A shaker's table rides on three upright cranks, one driven and two following. Design the following shaft; 6,000 are needed a year. Heights are above the bench, in mm. Bearings are given as bore x outside x width, with the inner ring's outside diameter in brackets.

- Upper main bearing: 12 x 28 x 8 (17.1), from 72 to 80. It locates the shaft both ways.
- Lower main bearing: 10 x 22 x 6 (13.8), from 48 to 54. A wave washer in a 1 mm space below it takes up end play.
- Both outer rings are pressed into the frame, so the inner rings must slide on.
- Table bearing: 8 x 22 x 7 (12.5), from 97 to 104, 1.25 off the main axis. Its inner ring is clamped.
- Balance weight: bore 14, from 83 to 91, lowered on from above. An M4 set screw at 87 holds it, on the side of the offset.
- Load: an estimated 340 N sideways at the table bearing, at up to 1000 rpm.

The shaft is turned from C45 steel in two settings. Two pairs of centres won't do: even 1 mm centre holes open to 2.12 mm, so at 1.25 mm apart they would run into each other. The diameters on the main axis are turned first. Then a collet bored 1.25 mm off centre grips the finished upper journal, and the step, pin, thread and flat are cut. The journals are 11.99 and 9.99 mm, so the inner rings slide on.

A 16 mm collar rests on the upper bearing and touches only its inner ring. A circlip groove below that bearing locates the shaft the other way. The shoulder above the lower bearing stops 0.5 mm short of it, so that bearing can float. A second groove takes the circlip under the wave washer.

The step below the crank pin is 10.5 mm across and reaches 5.25 + 1.25 = 6.5 mm from the main axis, so the weight's 14 mm bore passes over it. A flat on the 13.98 mm seat takes the set screw and fixes the weight's angle. The pin ends 0.3 mm below the top of its bearing, so a washer under an M5 screw clamps the ring.

Bending is greatest in the upper bearing: 340 N x 24.5 mm / 169 mm³ = 49 MPa, which is low for C45.

The part in CadQuery (millimetres):

```python
"""Follower shaft. Journals for two bearings, and the crank pin toward +y; z is the height above the bench."""

import cadquery as cq

THROW = 1.25
PULLEY_Z = 39
HUB_Z = 80
UPPER, LOWER, CRANK = (12, 28, 8, 17.1), (10, 22, 6, 13.8), (8, 22, 7, 12.5)  # bearings 6001, 6900 and 608: bore, outside, width, inner ring
UPPER_CLIP = (11.5, 1, 2.1)
LOWER_CLIP = (9.6, 1, 1.8)
CLIP_PLAY = 0.1
UPPER_Z = HUB_Z - UPPER[2]
LOWER_Z = 48
CRANK_Z = 97
WAVE_H = 1
BORE_CLIP_Z, LOWER_CLIP_Z = LOWER_Z + LOWER[2], LOWER_Z - WAVE_H - LOWER_CLIP[1]
SHAFT_GROOVES = [(LOWER_CLIP[0], LOWER_CLIP_Z), (UPPER_CLIP[0], UPPER_Z - UPPER_CLIP[1] - CLIP_PLAY)]  # diameter, lower side
GROOVE_W, FLOAT_Z = LOWER_CLIP[1] + CLIP_PLAY, BORE_CLIP_Z + 0.5  # the upper bearing locates the shaft; the lower floats on it, under a shoulder
COLLAR_D, SEAT_D, STEP_D, PLAY, LEAD_IN = 16, 14, 10.5, 0.02, 0.3
SLIDE = 0.01
WEIGHT_Z = 83
WEIGHT_T = 8
STEP_Z, PIN_TOP = WEIGHT_Z + WEIGHT_T + 1, CRANK_Z + CRANK[2] - 0.3
JOURNALS = [(LOWER[0] - SLIDE, PULLEY_Z, FLOAT_Z), (UPPER[0] - SLIDE, FLOAT_Z, HUB_Z), (COLLAR_D, HUB_Z, WEIGHT_Z), (SEAT_D - PLAY, WEIGHT_Z, STEP_Z)]
SEAT_FLAT, FLAT_L = (6.2, WEIGHT_Z + WEIGHT_T / 2), 6  # for the set screw: off the axis, height
PIN_THREAD = (5, 0.8, 11)


def tapped(d, pitch, depth):
    """A blind thread from the top of the pin downward, and the drilled hole beyond it."""
    top = cq.Workplane("XY", origin=(0, THROW, PIN_TOP))
    thread = top.circle(d / 2).extrude(-depth)
    drilled = top.circle((d - pitch) / 2).extrude(-(depth + 3 * pitch))
    return thread.union(drilled)


lower, upper, collar, seat = [
    cq.Workplane("XY", origin=(0, 0, low)).circle(d / 2).extrude(high - low)
    for d, low, high in JOURNALS
]
step = cq.Workplane("XY", origin=(0, THROW, STEP_Z)).circle(STEP_D / 2).extrude(CRANK_Z - STEP_Z)
pin = cq.Workplane("XY", origin=(0, THROW, CRANK_Z)).circle((CRANK[0] - PLAY) / 2).extrude(PIN_TOP - CRANK_Z)

shaft = (
    lower.faces("<Z").chamfer(LEAD_IN)
    .union(upper.faces("<Z").chamfer(LEAD_IN))
    .union(collar)
    .union(seat.faces(">Z").chamfer(LEAD_IN))
    .union(step)
    .union(pin.faces(">Z").chamfer(LEAD_IN))
    .cut(tapped(*PIN_THREAD))
)

for d, z in SHAFT_GROOVES:
    shaft = shaft.cut(
        cq.Workplane("XY", origin=(0, 0, z)).circle(COLLAR_D / 2).circle(d / 2).extrude(GROOVE_W)
    )

y, z = SEAT_FLAT
shaft = shaft.cut(
    cq.Workplane("XY", origin=(0, y, z)).box(SEAT_D, 2, FLAT_L, centered=(True, False, True))
)

result = shaft
```
